- Behind a round knife, take each meat slice off the blade's back and turn it down.
- Datum: the knife axis, and the front face of the fixed plate behind the blade.
- The plate is 4 mm thick and ends in a straight lower edge, 50 mm below the axis. This part is fixed there.
- A round flange, 98 mm across and 5 mm thick, is later screwed to the plate's front face, centred on the axis.
- Blade: 140 mm across, at 3,000 rpm. Its back is 13 mm in front of the plate and is bevelled away from the plate outside 64 mm radius.
- Two lugs stand at the sides, their inner faces 80 mm apart.
- An 8 mm pin runs from lug to lug, 16 mm behind the plate's face and 52 mm below the axis.
- Slices up to 8 mm thick; a few newtons.
- Hot fat, daily washing. 150 pieces a year.

One strip of 1.5 mm stainless 304, laser cut and folded twice by 45°, does the job. It welds straight to the plate, also stainless, and leaves no screws for meat to catch on. The flange passes only 1 mm above the strip, so the weld runs along the plate's rear side, where a bead has room.

The short flat between the folds meets the plate's lower edge. The front leg runs forward and down to the blade and stops 0.8 mm from its flat back, without touching. Toward the strip's ends the blade's bevel widens this gap to about 2 mm.

The leg's end is ground parallel to the blade. Of an end cut square, only the upper corner would come that near. The slice comes up from the blade's lower edge and would meet the lower corner first, 1.9 mm off the blade and 3.2 mm at the strip's ends, so thin slices would wedge in there. The ground end reaches 59.3 mm below the axis, where full corners would stand 0.4 mm outside the blade's edge and push on uncut meat. So each corner is ground off by 2 mm, which keeps the end 0.6 mm inside the blade's edge, but widens the gap over these last 2 mm, from about 2 mm to 4 mm at the strip's very ends. The ground edges are deburred, for the hands that wash them.

The rear leg slopes down and back, so the slice falls away from the plate. It passes 3.8 mm in front of the pin and keeps meat off it.

The strip is 76 mm long, which leaves 2 mm to each lug for the weld's tolerance.

The model, in build123d:

```python
"""Slice guide. Takes the slice off the back of the blade and turns it down."""

import math
from build123d import *

Z = Vector(0, 0, 1)
HEAD_W = 48
BLADE_Y = 13
BACK_PLATE_CHORD = -50
FEELER_LUG_T = 8


def side(x):
    return Plane.YZ.offset(x)


def outline(points):
    """A sketch through (u, v) or (u, v, corner radius)."""
    with BuildSketch() as sketch:
        Polygon(*[p[:2] for p in points], align=None)
        for u, v, r in [p for p in points if len(p) == 3]:
            fillet(sketch.vertices().sort_by_distance((u, v, 0))[0], r)
    return sketch.sketch


def folded(points, t, r=None):
    """The section of a folded strip: its metal lies left of the path, its inside radius is r."""
    path, r = [Vector(p) for p in points], r or t
    lefts = [Z.cross(b - a).normalized() for a, b in zip(path, path[1:])]
    near, far = [], []
    for k, p in enumerate(path):
        a, b = lefts[max(k - 1, 0)], lefts[min(k, len(lefts) - 1)]
        q = p + (a + b) * (t / (1 + a.dot(b)))
        radii = [(), ()] if k in (0, len(lefts)) else [(r + t,), (r,)] if a.cross(b).Z > 0 else [(r,), (r + t,)]
        near.append((p.X, p.Y, *radii[0]))
        far.append((q.X, q.Y, *radii[1]))
    return outline(near + far[::-1])


def prism(plane, sketch, depth, mode=Mode.ADD):
    extrude(plane * sketch, amount=abs(depth), dir=plane.z_dir * math.copysign(1, depth), mode=mode)


with BuildPart() as guide:
    z, tip, half = BACK_PLATE_CHORD, BLADE_Y - 0.8, HEAD_W - FEELER_LUG_T - 2
    end, flat = tip + 1.5, half - 2  # the front leg before grinding, and half its ground end's width between the corners
    prism(side(-half), folded([(end, z + 5 - end), (5, z), (-3, z), (-17, z - 14)], 1.5), 2 * half)
    # Grinds the leg's end parallel to the blade, and its corners off at 45 degrees
    prism(Plane.XY, outline([(flat, tip), (-flat, tip), (-flat - 30, tip - 30), (flat + 30, tip - 30)]), 2 * z, Mode.INTERSECT)

result = guide.part
```
